An upright plate in a vacuum circuit breaker's frame carries the main shaft's left outer bearing and takes the blow as the contacts open; 1,500 a year, for damp rooms. From the shaft's axis, where a bearing housing has a 43.8 mm spigot, the roof is 306 up, the sill 121 down and the rear wall 32 behind, with 20.2 × 4.2 slots at 124 and 264 up; from 95 up it slopes to 78 behind at 56 down. A damper block on one face, 32 to 72 ahead and 27 to 57 up, takes up to 41 J in 11.5 mm, upwards, and is stayed to a 10 × 20 bar that passes through from 26 ahead and 108 up; a 20 × 8 spring-bridge tongue (48 ahead, 273 up), a 20 mm grommet (13 behind, 288 up) and piloted 16 mm reamers (2 behind, 166 up; 106 ahead, 104 down) go through.

The damper's blow averages at most 41 / 0.0115 = 3.6 kN. It runs upwards in the plate's own plane, where a flat sheet is stiff. Its offset to one side goes into the stay and the bar, so 4 mm S235 without a bend is used.

The plate stands on the sill, reaches up to the roof and follows the rear wall down its slope. Two tabs, 20 long, enter the wall's slots and hold it in place for welding. The lower rear corner is cut back, and a hole of 80 is cut in the upper half.

Everything that passes through is cut by laser in one go: 44 for the bearing housing, closed windows with 0.2 play for bar and spring bridge, and 20 for the grommet. Bar and bridge therefore sit true to the shaft before they are welded.

Two holes of 22 let the reamers be piloted here, so that pivots in the neighbouring plates are reamed in line after welding. The plate is painted with the frame.

The model, in build123d:

```python
"""Damper plate. x = 0 is the middle of its thickness, y runs to the rear and z up; the main shaft's axis is not the origin, but lies at MAIN, y = 136 and z = 176."""

import math
from build123d import *

def polar(centre, radius, angle):
    return (centre[0] + radius * math.cos(math.radians(angle)), centre[1] + radius * math.sin(math.radians(angle)))


SHEET = 3
WELD_PLAY = 0.2
TRAY_TOP = 48
ROOF_Z = 485
WALL_Y, KNEE_Z, DECK_Y, DECK_Z = 171, 271, 217, 120
PLATE_T = 4
PLATE_FRONT = 12
SILL_TOP = TRAY_TOP + SHEET + PLATE_T
WIRE_HOLE, GROMMET = (149, 464), (20, 13, 23)  # hole, bore, flange
REAMER_HOLE = 22
TAB_L = 20
TAB_H = 2.5
PLATE_TAB_ZS = (300, 440)
BUTTON_Z = 271
HOUSING_SEAT = 44
MAIN = (136, 176)
LEVER = (138, 342)
ARM_R = 56
ARM_OPEN = 163
ARM_PIN = polar(MAIN, ARM_R, ARM_OPEN)
RACK_STOP = (30, 72)
OPENING_ANCHOR_Z = 427
BRIDGE_T = 8
BRIDGE_YS = (-12, 24)
BRIDGE_Z = OPENING_ANCHOR_Z + 18
HALF_SHAFT = (60, 321)
RELEASE_PIN = (96, 274)
RELEASE_STEP = (100, 258)
LATCH_BAR_SECTION = (10, 20, 1)  # deep, high, corner
TRIP_SHAFT, PAWL, LATCH_BAR = [(y, 2 * BUTTON_Z - z) for y, z in (HALF_SHAFT, RELEASE_PIN, RELEASE_STEP)]


def outline(points):
    """A closed outline through (u, v) or (u, v, corner radius); ("arc", (u, v)) bows the side that it stands in."""
    corners = []
    for k, point in enumerate(points):
        if point[0] == "arc":
            corners[-1][3] = Vector(*point[1])
            continue
        here = Vector(*point[:2])
        if len(point) < 3 or not point[2]:
            corners.append([here, None, here, None])
            continue
        a, b = [(Vector(*p[:2]) - here).normalized() for p in (points[k - 1], points[(k + 1) % len(points)])]
        half = math.acos(a.dot(b)) / 2
        leg = point[2] / math.tan(half)
        corners.append([here + a * leg, here + (a + b).normalized() * point[2] * (1 / math.sin(half) - 1), here + b * leg, None])
    with BuildSketch(mode=Mode.PRIVATE) as sketch:
        with BuildLine():
            for (start, middle, end, bow), following in zip(corners, corners[1:] + corners[:1]):
                if middle is not None:
                    ThreePointArc(start, middle, end)
                if bow is not None:
                    ThreePointArc(end, bow, following[0])
                elif (following[0] - end).length > 1e-6:
                    Line(end, following[0])
        make_face()
    return sketch.sketch


def circles(holes):
    """Circles from (centre, diameter)."""
    with BuildSketch(mode=Mode.PRIVATE) as sketch:
        for centre, diameter in holes:
            with Locations(centre):
                Circle(diameter / 2)
    return sketch.sketch


def each(centres, diameter):
    return [(centre, diameter) for centre in centres]


def between(u0, u1, v0, v1, radius=0):
    return outline([(u0, v0, radius), (u1, v0, radius), (u1, v1, radius), (u0, v1, radius)])


def at_x(x):
    """The (y, z) plane at x; it extrudes to the right."""
    return Plane.YZ.offset(x)


def slope_y(z, depth):
    """The sloping wall at a height, so deep under its outer face."""
    lean = math.atan2(DECK_Y - WALL_Y, KNEE_Z - DECK_Z)
    return WALL_Y + (KNEE_Z - z) * math.tan(lean) - depth / math.cos(lean)


def knee(depth):
    return (WALL_Y - depth, KNEE_Z - depth * math.tan(math.atan2(DECK_Y - WALL_Y, KNEE_Z - DECK_Z) / 2))


def latch_bar_section(play, corner):
    (y, z), (deep, high, _) = LATCH_BAR, LATCH_BAR_SECTION
    return at_x(0) * between(y - play, y + deep + play, z - play, z + high + play, corner)


def inner_plate(holes, barred=False):
    back, top = WALL_Y - SHEET, ROOF_Z - SHEET
    with BuildPart() as plate:
        extrude(at_x(0) * outline([(PLATE_FRONT, SILL_TOP), (100, SILL_TOP, 10), (122, 108, 20), (slope_y(140, SHEET), 140), knee(SHEET) + (6,), (back, top - 6), (back - 6, top), (PLATE_FRONT, top)]), PLATE_T / 2, both=True)
        for z in PLATE_TAB_ZS:
            extrude(at_x(0) * between(back, back + TAB_H, z - TAB_L / 2, z + TAB_L / 2), PLATE_T / 2, both=True)
        extrude(at_x(0) * circles([(MAIN, HOUSING_SEAT)] + holes), PLATE_T, both=True, mode=Mode.SUBTRACT)
        if barred:
            extrude(latch_bar_section(WELD_PLAY / 2, 0), PLATE_T, both=True, mode=Mode.SUBTRACT)
    return plate.part


blank = inner_plate([((76, 370), 80), (WIRE_HOLE, GROMMET[0])] + each([LEVER, RACK_STOP], REAMER_HOLE), barred=True)
with BuildPart() as plate:
    add(blank)
    with Locations((0, ARM_PIN[0] + sum(BRIDGE_YS) / 2, BRIDGE_Z + BRIDGE_T / 2)):
        Box(PLATE_T, TAB_L + WELD_PLAY, BRIDGE_T + WELD_PLAY, mode=Mode.SUBTRACT)

result = plate.part
```
